Where an M3 screw pulls a 2 mm aluminium panel down over a soft rubber strip, something rigid must stop the panel 2 mm above the floor. It stands in a round seat, 6 mm in diameter and 1 mm deep in that floor, on the screw's axis, and passes through the strip. The screw clamps with about 1 kN. Yearly need: 1,500.

The height follows from the seat and the gap: 1 + 2 = 3 mm. An outside diameter of 5.9 mm drops into the 6 mm seat with 0.1 mm of play and stays upright while the strip and panel go on.

The 3.4 mm bore clears the M3 screw. With 0.3 mm chamfers on the outer edges, the seated end still bears on a ring from 3.6 mm, the thread's lead-in, to 5.3 mm, about 12 mm². The clamp load gives 1,000 / 12 = 83 MPa, which 6061-T6 carries easily.

The part is turned, drilled and parted off bar, and the parted face is finished in a collet, because the length sets how flat the panel lies. The chamfers also help it into the seat and through the rubber. Both ends are alike, so it can't be put in upside down.

CAD program (FreeCAD, mm):

```python
"""Sleeve. Limits the rubber strip's squeeze, and carries the panel under the M3 screw."""

import FreeCAD as App
import Part
from FreeCAD import Vector

CHAMBER_H = 2
SEAT_D, SEAT_DEPTH = 6, 1  # each sleeve stands in a seat in the floor, in line with its screw
SLEEVE_D, SLEEVE_L, SLEEVE_EDGE = SEAT_D - 0.1, CHAMBER_H + SEAT_DEPTH, 0.3
M3_CLEAR = 3.4

sleeve = Part.makeCylinder(SLEEVE_D / 2, SLEEVE_L)
sleeve = sleeve.makeChamfer(SLEEVE_EDGE, [e for e in sleeve.Edges if isinstance(e.Curve, Part.Circle)])
sleeve = sleeve.cut(Part.makeCylinder(M3_CLEAR / 2, SLEEVE_L + 2, Vector(0, 0, -1)))

result = sleeve
Part.show(result)
```
